Behind a forklift mast's left upright, one piece must anchor a lift chain, steady a ram and hold a hose clamp; 100 a year. Measure x leftward from the mast's centre and b backward from the upright's rear face. The upright is a channel with its web's outside at x 410, flange tips at 355, and 140 deep. The chain's M16 anchor at (240, 85) pulls up with 10.5 kN when the load is shifted to this side. The 60 mm ram at (362, 55) needs 4 mm of float, and its collar two M8 screws at (408, 20) and (408, 90). The hose clamp sits on a forward face at b 95, with M6 screws at x 32 and 108. A sheave bracket descends past it at x 280 to 300, b 0 to 85. The inner mast slides at b 0, inside x 345; its cross ties, which pass this level too, reach back to b 20 inside x 315. A stay from above lands at x 278 to 338, b 122. The front cover comes as near as b 193.

Everything lies at one level, so a single profile cut from 40 mm S355 plate does it. At the outside it wraps the upright's rear and flank, which gives long welds in two directions.

Inward it has to dodge. Between the ram and the chain it narrows to a bar 40 mm wide at b 102 to 142, so the sheave bracket passes with 17 mm behind it. A 44 mm finger then reaches forward to the anchor's 17.5 mm hole. Where the inner mast's uprights run, the edge stays 10 mm back; from there it slants past the ends of the cross ties, with just under 4 mm to spare. A tapering arm goes on to x 23 for the hose clamp, whose load is small.

The chain bends it most beside the ram's hole: 10.5 kN × 122 mm = 1.3 kN m. The 51 mm of plate behind the hole alone gives 13,600 mm³, so 94 MPa, before the stay helps.

The ram's hole is 72 mm, wider than the float needs, so that the screwed collar does the locating. The M8 and M6 threads are blind.

The model, in CadQuery:

```python
"""Left mast tie.

x runs to the right from the mast's centre, so the brief's x is -x here.
y runs forward from the truck's rear face: the brief's b is 1180 - y. z runs up from the plate's underside.
"""

import cadquery as cq

BOTH = (-1, 1)
PITCH = {4: 0.7, 5: 0.8, 6: 1, 8: 1.25, 10: 1.5, 12: 1.75, 16: 2}  # ISO 261 coarse threads
CLEAR = {4: 4.5, 5: 5.5, 6: 6.6, 8: 9, 10: 11, 12: 13.5, 16: 17.5}  # ISO 273 medium clearance holes
CHANNEL_H = 140
CHANNEL_W = 55
ROLLER_GAP = 10
MAST_HALF, MAST_Y, PLATE_T = 410, 1250, 20
MAST_REAR, MAST_FRONT = MAST_Y - CHANNEL_H / 2, MAST_Y + CHANNEL_H / 2
INNER_MAST_HALF = MAST_HALF - CHANNEL_W - ROLLER_GAP
TIE_Y = 1038
TIE_T = 40
RAM_X = 362
RAM_Y = 1125
RAM = (60, 50, 40)
COLLAR_SCREWS = [(46, -35), (46, 35)]
RAM_FLOAT = 4
TIE_END = 185
SHEAVE_Y = 1150
SHEAVE_R = 55
CHAIN_X = 240
PULLEY_X = -70
CLAMP_T = 10
MAST_CLAMP = ((10, 10, 8, 10, 10), 38)


def tapped(size, depth):
    """A blind thread down from the origin, with the tap drill three pitches deeper."""
    core, drilled = round(size - PITCH[size] + 0.001, 1) / 2, depth + 3 * PITCH[size]
    return (
        cq.Workplane("XZ")
        .polyline([(0, 0), (size / 2, 0), (size / 2, -depth), (core, -depth), (core, -drilled), (0, -drilled - 0.6 * core)])
        .close()
        .revolve(360, (0, 0, 0), (0, 1, 0))
    )


def make_left_mast_tie():
    """Steadies a ram and holds a chain's anchor; the left one reaches on to the hose clamp."""
    out, bar, line = MAST_HALF + PLATE_T, TIE_Y + 40, SHEAVE_Y - SHEAVE_R
    seat, tip = line - CLAMP_T, -PULLEY_X - MAST_CLAMP[1] - 9
    # distance to the left, y and, where the corner is rounded, its radius
    corners = [
        (out, TIE_Y, 30),
        (out, MAST_FRONT + 10),
        (MAST_HALF, MAST_FRONT + 10),
        (MAST_HALF, MAST_REAR),
        (MAST_HALF - CHANNEL_W, MAST_REAR),
        (INNER_MAST_HALF, MAST_REAR - 10),
        (324, MAST_REAR - 10),
        (305, RAM_Y + 5),
        (305, bar, 10),
        (CHAIN_X + 32, bar),
        (CHAIN_X + 22, line + 23, 12),
        (CHAIN_X - 22, line + 23, 12),
        (CHAIN_X - 32, bar),
        (TIE_END, bar),
        (TIE_END - 60, seat),
        (tip, seat),
        (tip, seat - 22, 8),
        (TIE_END, TIE_Y),
    ]
    tie = cq.Workplane("XY").polyline([(-x, y) for x, y, *_ in corners]).close().extrude(TIE_T)
    for x, y, *radius in corners:
        if radius:
            corner = cq.selectors.NearestToPointSelector((-x, y, TIE_T / 2))
            tie = tie.edges("|Z").edges(corner).fillet(radius[0])

    ram_hole = cq.Workplane("XY").center(-RAM_X, RAM_Y).circle(RAM[0] / 2 + RAM_FLOAT + 2).extrude(TIE_T)
    chain_hole = cq.Workplane("XY").center(-CHAIN_X, line).circle(CLEAR[16] / 2).extrude(TIE_T)
    tie = tie.cut(ram_hole).cut(chain_hole)

    for x, y in COLLAR_SCREWS:
        tie = tie.cut(tapped(8, 16).translate((-RAM_X - x, RAM_Y + y, TIE_T)))

    # the hose clamp's screws go in from the front
    clamp_thread = tapped(6, 13).rotate((0, 0, 0), (1, 0, 0), -90)
    for side in BOTH:
        tie = tie.cut(clamp_thread.translate((PULLEY_X + side * MAST_CLAMP[1], seat, TIE_T / 2)))
    return tie


result = make_left_mast_tie()
```
